- What it does: cushions and grips under the landing skid of a spraying drone.
- The skid is a horizontal aluminium tube, 22 mm outside. Its axis must stand 22 mm above the ground.
- Load: 390 N straight down in a firm landing, about 130 N standing full.
- It must not creep along or turn on the tube.
- Ground: stubble, mud, concrete. Pesticide, sun and daily washing.
- 1,200 pieces a year.

The height over the ground fixes the outside radius at 22 mm, which leaves 11 mm of rubber under the tube. At 42 mm long, the landing load spreads to 390 / (22 × 42) = 0.42 MPa, soft work for solid rubber. EPDM stands sun and washing. I press and cure it in a mould that leaves the bore and slit.

To stop it turning, the foot is a clamp. A 2 mm slit runs up from the 22 mm bore between two ears, together 16 mm wide, and two M3 screws 26 mm apart draw them together. The screws lie 20.5 mm above the tube's axis, away from the ground. Above 15 mm the round body is cut flat beside the ears, with 6 mm fillets where the flats meet the round. The ears' roots are drawn as sharp corners, where the screws' pull can start a tear: they need a 1.5 mm radius before the mould is cut, which still clears the screws' heads and nuts. The ends are chamfered 1.5 mm.

CAD program (CadQuery, mm):

```python
"""Foot."""

import math
import cadquery as cq

CLEAR = {3: 3.4, 4: 4.5, 5: 5.5, 6: 6.6}  # clearance holes, ISO 273 medium
LEG_D = 22
FOOT_R = 22
FOOT_L = 42
FOOT_EAR = 27
FOOT_EAR_T = 16
FOOT_SCREW = 20.5
FOOT_SLIT = 2
FOOT_HOLES = (-13, 13)  # along the skid


def make_foot():
    """Wraps the skid, which runs along z; y is up."""
    flat_y = FOOT_EAR - 12
    flat_x = math.sqrt(FOOT_R**2 - flat_y**2)
    ear = (
        cq.Workplane("XY")
        .box(FOOT_EAR_T, 20, FOOT_L)
        .edges("|Z")
        .fillet(3)
        .translate((0, FOOT_EAR - 10, 0))
    )
    bore = cq.Workplane("XY", origin=(0, 0, -FOOT_L / 2)).circle(LEG_D / 2).extrude(FOOT_L)
    slit = cq.Workplane("XY").box(FOOT_SLIT, 2 * FOOT_EAR, FOOT_L, centered=(True, False, True))
    screws = (
        cq.Workplane("YZ")
        .pushPoints([(FOOT_SCREW, z) for z in FOOT_HOLES])
        .circle(CLEAR[3] / 2)
        .extrude(15, both=True)
    )
    return (
        cq.Workplane("XY", origin=(0, 0, -FOOT_L / 2))
        .moveTo(flat_x, flat_y)
        .threePointArc((0, -FOOT_R), (-flat_x, flat_y))
        .close()
        .extrude(FOOT_L)
        .edges("|Z")
        .fillet(6)
        .union(ear)
        .faces("|Z")
        .edges()
        .chamfer(1.5)
        .cut(bore)
        .cut(slit)
        .cut(screws)
    )


result = make_foot()
```
